- Holds the bearings of a small helical pinion on a drive plate. Two per camera head, 400 a year.
- Datum: the plate's top face, on the pinion's axis.
- Plate: a 22 mm seat, with three M4 threads on a 35 mm circle, one pointing away from the big wheel.
- Bearings: 10 × 22 × 6. The lower one sits in the plate's seat and stands 2.65 mm out of it. The upper one lies from 12.65 to 18.65 mm.
- A wave spring above the upper bearing, 1.5 mm high when fitted, presses with 160 N on its outer ring.
- The pinion's teeth begin at 22.65 mm; its neck is 13 mm across.
- Stops swing past 15.9 mm from the axis, on the big wheel's side.
- The teeth load the upper bearing with about 1 kN, and thrust with up to 138 N.

Both bearings have to share one line, though the plate holds only part of the lower one. So the carrier has a straight 22 mm bore that slips over the part standing out. That bearing centres it, and the three screws only clamp.

It is turned from 6061 bar. The bore and the flange's face are cut in one chucking, so they are square to each other. The body is 27 mm across, which leaves a 2.5 mm wall.

At the top a 1.5 mm lip with a 19 mm opening backs the wave spring. Its 160 N exceeds the 138 N of thrust, so the pinion doesn't float. The lip ends at 21.65 mm, 1 mm below the teeth.

The flange is 43 mm across and 4 mm thick. A flat 13.7 mm from the axis cuts it away on the wheel's side, and leaves 2.2 mm for the stops.

The model, in CadQuery:

```python
"""Pinion carrier. The pinion's axis is z, the plate's top face lies at z = 51.35 (BASE_TOP), and the big wheel is toward -x."""

import cadquery as cq

BASE_W = 45
BASE_T = 6.35
BASE_TOP = BASE_W + BASE_T
SMALL_OD = 22
SMALL_W = 6
SMALL_SPACER = 10
SMALL_AT = 48
SMALL_TOP = SMALL_AT + 2 * SMALL_W + SMALL_SPACER
CARRIER_D, CARRIER_FLANGE_D, CARRIER_FLANGE_T, CARRIER_PCD, CARRIER_LIP_D, CARRIER_LIP_T = 27, 43, 4, 35, 19, 1.5
WAVE_H = 1.5  # the fitted height of the bearings' spring
CARRIER_TOP = SMALL_TOP + WAVE_H + CARRIER_LIP_T
THREAD = {2.5: (0.45, 2.9), 3: (0.5, 3.4), 4: (0.7, 4.5), 5: (0.8, 5.5), 6: (1, 6.6)}


def carrier_section():
    """Under its lip a wave spring presses on the upper bearing, harder than the teeth can thrust."""
    shoulder, lip = BASE_TOP + CARRIER_FLANGE_T, SMALL_TOP + WAVE_H
    return [(SMALL_OD / 2, BASE_TOP), (CARRIER_FLANGE_D / 2, BASE_TOP), (CARRIER_FLANGE_D / 2, shoulder), (CARRIER_D / 2, shoulder), (CARRIER_D / 2, CARRIER_TOP),
            (CARRIER_LIP_D / 2, CARRIER_TOP), (CARRIER_LIP_D / 2, lip), (SMALL_OD / 2, lip)]


CARRIER_FLAT = CARRIER_D / 2 + 0.2  # lets the stop lug and the stop dog pass

carrier = (
    cq.Workplane("XZ")
    .polyline(carrier_section())
    .close()
    .revolve(360, (0, 0), (0, 1))
    .faces("<Z").edges(cq.selectors.RadiusNthSelector(0)).chamfer(0.5)
    .faces(">Z").edges(cq.selectors.RadiusNthSelector(-1)).chamfer(0.5)
    .edges(cq.selectors.RadiusNthSelector(-1)).chamfer(0.3)
)

beyond_flat = (
    cq.Workplane("XY", origin=(-CARRIER_FLAT - CARRIER_FLANGE_D / 2, 0, BASE_TOP))
    .box(CARRIER_FLANGE_D, CARRIER_FLANGE_D, CARRIER_TOP - BASE_TOP, centered=(True, True, False))
)
screw_holes = (
    cq.Workplane("XY", origin=(0, 0, BASE_TOP))
    .polarArray(CARRIER_PCD / 2, 0, 360, 3)
    .circle(THREAD[4][1] / 2)
    .extrude(CARRIER_FLANGE_T)
)

result = carrier.cut(beyond_flat).cut(screw_holes)
```
